A small servo's motor needs a pinion on its shaft, 60,000 a year, to drive a 34-tooth wheel of module 0.3, 20°, shifted −0.4 and with its teeth thinned by 0.06 mm for backlash, at 6.6 mm centres. Measured from the motor's mounting face, the shaft ends at 3.7 mm and is knurled to 1.53 mm over its last 2.5 mm, the motor's boss ends at 1 mm, and the wheel's 1 mm face lies anywhere between 2.2 and 3.4 mm as it floats. The motor is pushed in along its axis with the wheel already in place, so the pinion enters a 4.01 mm bore, closed at 4 mm, and then the mesh; it runs at up to 24,000 rpm both ways and gives 5.2 mN m at stall.

Centres of 6.6 mm with 34 teeth leave ten for the pinion. They are shifted out by 0.4 module, which all but removes the undercut and makes the tips 3.84 mm across. That clears the bore by 0.085 mm all round.

The tooth load is only 5.2 / 1.5 = 3.5 N, so brass C360 is strong enough. It is turned, reamed and hobbed.

The 1.5 mm bore is pressed over the knurl along 1.9 mm, between its lead-ins. About 0.5 mm of brass remains between the bore and the tooth roots, so the press is kept to 0.03 mm.

The leading end has a 0.3 mm chamfer on its tips, which guides the teeth into the bore and between those of the wheel. Full teeth still reach 3.4 mm, so the wheel stays covered when it floats up.

The part in OpenSCAD (millimetres):

```openscad
// Motor pinion; z = 0 is its end toward the motor, 1.2 mm from the mounting face, and its leading end is up, flush with the shaft's.

$fn = 96;
eps = 0.01;

LEAD_IN = 0.3;
PRESSURE_ANGLE = 20;
SHIFT = 0.4;
FINE_M = 0.3;
PINION_TEETH = 10;
TOOTH_BREAK = 0.1;
MOTOR_PINION_L = 2.5;
MOTOR_SHAFT_D = 1.5;

function polar(r, angle) = [r * cos(angle), r * sin(angle)];

function tip_d(m, teeth, shift) = m * (teeth + 2 + 2 * shift);

// The gaps of an involute gear that has a tooth on +X: two flanks and a full root radius each.
module tooth_gaps(m, teeth, shift) {
    pitch_r = m * teeth / 2;
    base_r = pitch_r * cos(PRESSURE_ANGLE);
    root_r = pitch_r - m * (1.25 - shift);
    out_r = tip_d(m, teeth, shift) / 2 + m / 20;
    thickness = m * (PI / 2 + 2 * shift * tan(PRESSURE_ANGLE));

    function flank(r, side) =
        let (roll = acos(min(1, base_r / r)),
             tooth = (thickness / (2 * pitch_r) + tan(PRESSURE_ANGLE) - tan(roll)) * 180 / PI
                     - PRESSURE_ANGLE + roll)
        polar(r, side * (180 / teeth - tooth));

    steps = 16;
    radii = [for (k = [0:steps]) base_r + (out_r - base_r) * pow(k / steps, 1.5)];

    // root arc, through the feet of both flanks and the root circle
    foot = flank(base_r, 1);
    depth = foot[0] - root_r;
    arc_r = (foot[1] * foot[1] + depth * depth) / (2 * depth);
    arc_start = atan2(foot[1], depth - arc_r);
    arc_steps = 24;

    gap = concat(
        [for (k = [steps:-1:0]) flank(radii[k], -1)],
        [for (k = [1:arc_steps - 1])
            [root_r + arc_r, 0]
            + polar(arc_r, 360 - arc_start - (360 - 2 * arc_start) * k / arc_steps)],
        [for (k = [0:steps]) flank(radii[k], 1)],
        [[out_r + m / 4, 0]]
    );

    for (i = [0:teeth - 1])
        rotate((i + 0.5) * 360 / teeth)
            polygon(gap);
}

teeth = PINION_TEETH;
length = MOTOR_PINION_L;
bore = MOTOR_SHAFT_D;
nose = LEAD_IN;

tip_r = tip_d(FINE_M, teeth, SHIFT) / 2;
c = TOOTH_BREAK;

difference() {
    rotate_extrude()
        polygon([
            [bore / 2, LEAD_IN], [bore / 2 + LEAD_IN, 0],
            [tip_r - c, 0], [tip_r, c],
            [tip_r, length - nose], [tip_r - nose, length],
            [bore / 2 + LEAD_IN, length], [bore / 2, length - LEAD_IN]
        ]);
    translate([0, 0, -eps])
        linear_extrude(length + 2 * eps)
            tooth_gaps(FINE_M, teeth, SHIFT);
}
```
